- Passes the drive along the side of a robot's wrist, from a shaft to an idler or back from the idler to a shaft.
- Idler: 57 teeth, module 3, 20°, with its axis 135 mm away. First and last shaft turn at the same speed.
- Datum: the face that this part stands against on its shaft. In three places that is the outer face of a 6004 bearing, in the fourth a shoulder 28 across. The idler's teeth lie from 12 to 28 out. The bearing's outer ring starts about 34.8 across and must not be touched. The wrist's wall ends 6 out; in the fourth place a turning part, 125 across with a 52 bore, ends 10 out.
- Shaft: 20 across, ending 27.5 out, with an M6 thread in its end and a key 6 wide that stands 2.5 proud.
- A cover's inner face lies 38 out.
- Up to 40 N m at peak and 2,020 rpm, reversing, in grease.
- Four in each robot, 4,000 a year.

The centres fix the teeth: 2 × 135 / 3 − 57 = 33. One gear then serves all four places.

It carries 40 / 0.0495 = 810 N at the teeth, about 46 MPa at the root over a 16 mm face. The duty is constant reversal, so it is hobbed from 16MnCr5, case hardened and ground. Each tooth is 0.12 thin, so the mesh can't bind.

A hub 12 long sets the teeth level with the idler's, 6 clear of the wall and 2 clear of the turning part. It is 32 across, so it presses on the bearing's inner ring and stays off the outer one.

The gear is 28 long on a shaft that ends at 27.5. A washer and M6 screw on the shaft's end therefore clamp the gear against the inner ring or the shoulder. The keyway runs right through the 20 mm bore, so it can be broached in one pass.

The part in CadQuery (millimetres):

```python
"""Side gear. z runs outward along the shaft from the wrist's middle plane; the hub's face on the bearing or shoulder, the brief's datum, is z = 124."""

import math
import cadquery as cq

EDGE = 0.5
KEY = (6, 6, 18, 3.5)  # DIN 6885: width, height, length, depth in the shaft
WRIST_BEARING = (20, 42, 12)
SIDE_MODULE, SIDE_TEETH, SIDE_GEAR = 3, 33, (124, 136, 152)  # hub, teeth from, to
HUB_D = 32


def keyway_top(d, key):
    return d / 2 - key[3] + key[1] + 0.3


BACKLASH = 0.12


def flank(module, teeth, count, backlash=BACKLASH):
    """Radius and half angle of a 20 degree involute tooth, from root to tip."""
    pitch = module * teeth / 2
    base, root, tip = pitch * math.cos(math.radians(20)), pitch - 1.25 * module, pitch + module

    def roll(r):
        a = math.acos(min(base / r, 1))
        return math.tan(a) - a

    radii = [root] + [base + (tip - base) * k / (count - 1) for k in range(count)]
    return [(r, (math.pi * module / 2 - backlash) / (2 * pitch) + roll(pitch) - roll(r)) for r in radii]


def gear_outline(module, teeth, z):
    """A spur gear's outline with a tooth on +x."""
    side = flank(module, teeth, 3)

    def spot(r, a):
        return (r * math.cos(a), r * math.sin(a))

    outline = cq.Workplane("XY", origin=(0, 0, z))
    for k in range(teeth):
        at = 2 * math.pi * k / teeth
        up = [spot(r, at - a) for r, a in side]
        down = [spot(r, at + a) for r, a in side[::-1]]
        outline = outline.lineTo(*up[0]) if k else outline.moveTo(*up[0])
        outline = (
            outline.lineTo(*up[1])
            .threePointArc(up[2], up[3])
            .lineTo(*down[0])
            .threePointArc(down[1], down[2])
            .lineTo(*down[3])
        )
    return outline.close()


hub, teeth_from, teeth_to = SIDE_GEAR
d = WRIST_BEARING[0]
bore_r, hub_r, tip_r = d / 2, HUB_D / 2, SIDE_MODULE * (SIDE_TEETH + 2) / 2

# Half section of the turned piece; edges are broken
blank = (
    cq.Workplane("XZ")
    .polyline([
        (bore_r + EDGE, hub),
        (hub_r - EDGE, hub),
        (hub_r, hub + EDGE),
        (hub_r, teeth_from),
        (tip_r - EDGE, teeth_from),
        (tip_r, teeth_from + EDGE),
        (tip_r, teeth_to - EDGE),
        (tip_r - EDGE, teeth_to),
        (bore_r + EDGE, teeth_to),
        (bore_r, teeth_to - EDGE),
        (bore_r, hub + EDGE),
    ])
    .close()
    .revolve(360, (0, 0, 0), (0, 1, 0))
)

keyway = cq.Workplane("XY", origin=(0, 0, hub)).box(
    keyway_top(d, KEY), KEY[0], teeth_to - hub, centered=(False, True, False)
)
toothed = gear_outline(SIDE_MODULE, SIDE_TEETH, hub - 1).extrude(teeth_to - hub + 2)

result = blank.cut(keyway).intersect(toothed)
```
